A robot's left upper arm is a box tube, 50.8 x 76.2 mm with 6 mm corners, and its open end by the elbow needs a cover against rain and dust. Measure from the upright elbow axis and the arm's mid-height. The tube ends 22 mm past the axis. Two flat links, 3 mm thick, leave it through slots on the side toward the torso, centred 31.7 mm above and below the middle. Foam wipers inside the tube close these slots round the links, as far as the tube's end. With the arm straight they run forward with their inner edges 27.5 mm from the arm's centreline. The forearm folds 130 degrees toward the torso, and its cover never comes nearer the axis than 48 mm. The other way, its stop lets it go 1.4 degrees past straight. An M3 thread in the frame inside the tube lies on each side, 11 mm past the axis and 3.4 mm below the middle. The cover carries no arm load. We need 20 a year.

At 20 a year a closed box with side slots is a job for the printer. I use ASA for the sun, print it standing on its closed end, then fill and paint it.

It slides over the tube with 0.3 mm of play and a 1.6 mm wall, from 5 to 33 mm past the elbow axis. Its far corner is then about 43 mm from the axis, inside the 48 mm that the forearm leaves, and a 6 mm round eases it further. The end wall is 2 mm.

Each M3 screw would pull the wall in across the play, so a 10 mm pad inside fills all but 0.03 mm of it there.

On the torso side two slots 4.8 mm high let the links through. The cap's side stands 27.3 mm from the centreline, only 0.2 mm short of the straightened links. The slots therefore run on as grooves 0.8 mm deep, out through the end's round, which makes the gap 1 mm. At the stop, 1.4 degrees past straight, the links come 0.7 mm closer, which leaves 0.3 mm. Grooves 0.6 mm deep that ended 29 mm past the axis would leave only 0.54 mm on the round there, and at the stop the links would rub on the cap by 0.15 mm. Under the grooves 0.8 mm of wall remains. A fine joint line round the middle is for looks.

CAD program (CadQuery, mm):

```python
"""Left upper cap. x = 0 lies 198 mm behind the elbow axis, toward the shoulder; z = 0 is the arm's mid-height, and the torso is toward -y."""

import cadquery as cq

LEFT, RIGHT = 1, -1
STOUT = 3.04
CLEAR = {3: 3.4, 4: 4.5, 5: 5.5}
TUBE_PLAY = 0.3  # a side, round and inside the tubes as they are extruded
UPPER_TUBE, UPPER_X = (50.8, 76.2, 1.2, 6), (31, 220)  # width, height, wall, corner radius
UPPER_CAP_X = (203, 231)
SLEEVE_T = 1.6
SEAM = 0.4  # the covers' joint lines are so deep, and twice as wide
UPPER_SCREWS = [(51, -10), (209, -3.4)]
NECK_TUBE = (47.625, 60.325, 1.2, 5)
LINK_Z = NECK_TUBE[1] / 2
LINK_SLOT_X = 122
LINK_SLOT = 4.763
WIPER_X = (LINK_SLOT_X - 3, UPPER_X[1])


def rounded_box(width, height, radius, x0, x1):
    """A rounded rectangle drawn out along x."""
    return (
        cq.Workplane("YZ", origin=(x0, 0, 0))
        .rect(width, height)
        .extrude(x1 - x0)
        .edges("|X")
        .fillet(radius)
    )


def link_slots(x0, x1, side, floor=10):
    """The room that the two elbow links sweep, on one side."""
    points = [((x0 + x1) / 2, side * (floor + 20), way * (LINK_Z + STOUT / 2)) for way in (-1, 1)]
    return cq.Workplane("XY").pushPoints(points).box(x1 - x0, 40, LINK_SLOT)


def seam(height, radius, x0, x1):
    """The joint line down the middle of a cap that is closed at x1."""
    inside = (
        cq.Workplane("XZ", origin=(x0 - SEAM, 0, 0))
        .rect(2 * (x1 - x0), height - 2 * SEAM)
        .extrude(SEAM, both=True)
        .edges("|Y")
        .fillet(radius - SEAM)
    )
    return (
        cq.Workplane("XZ", origin=((x0 + x1) / 2, 0, 0))
        .rect(x1 - x0 + 2, height + 2)
        .extrude(SEAM, both=True)
        .cut(inside)
    )


def sleeve(x0, x1, grow):
    width, height, _, radius = UPPER_TUBE
    return rounded_box(width + 2 * grow, height + 2 * grow, radius + grow, x0, x1)


SLEEVE_Y = UPPER_TUBE[0] / 2 + TUBE_PLAY + SLEEVE_T


def screw_pad(point, side):
    """It fills a sleeve's play on the tube under a screw."""
    x, z = point
    depth = TUBE_PLAY - 0.03
    return (
        cq.Workplane("XZ", origin=(x, side * (SLEEVE_Y - SLEEVE_T - depth), z))
        .circle(10 / 2)
        .extrude(-side * depth)
    )


side = LEFT

x0, x1 = UPPER_CAP_X
screw = UPPER_SCREWS[1]

room = sleeve(x0, x1 - 2, TUBE_PLAY).faces(">X").edges().chamfer(5)
screw_holes = (
    cq.Workplane("XZ", origin=(screw[0], 0, screw[1]))
    .circle(CLEAR[3] / 2)
    .extrude(SLEEVE_Y + 1, both=True)
)

cap = (
    sleeve(x0, x1, TUBE_PLAY + SLEEVE_T)
    .faces(">X")
    .edges()
    .fillet(6)
    .cut(seam(UPPER_TUBE[1] + 2 * (TUBE_PLAY + SLEEVE_T), 6, x0, x1))
    .cut(room)
    .union(screw_pad(screw, LEFT))
    .union(screw_pad(screw, RIGHT))
    .cut(link_slots(x0, WIPER_X[1] - 1, -side))
    .cut(screw_holes)
    .cut(link_slots(x0, x1, -side, SLEEVE_Y - 0.8))  # past the wipers' end, the slots run on as grooves, which clear the links at the elbow's stop
)

result = cap
```
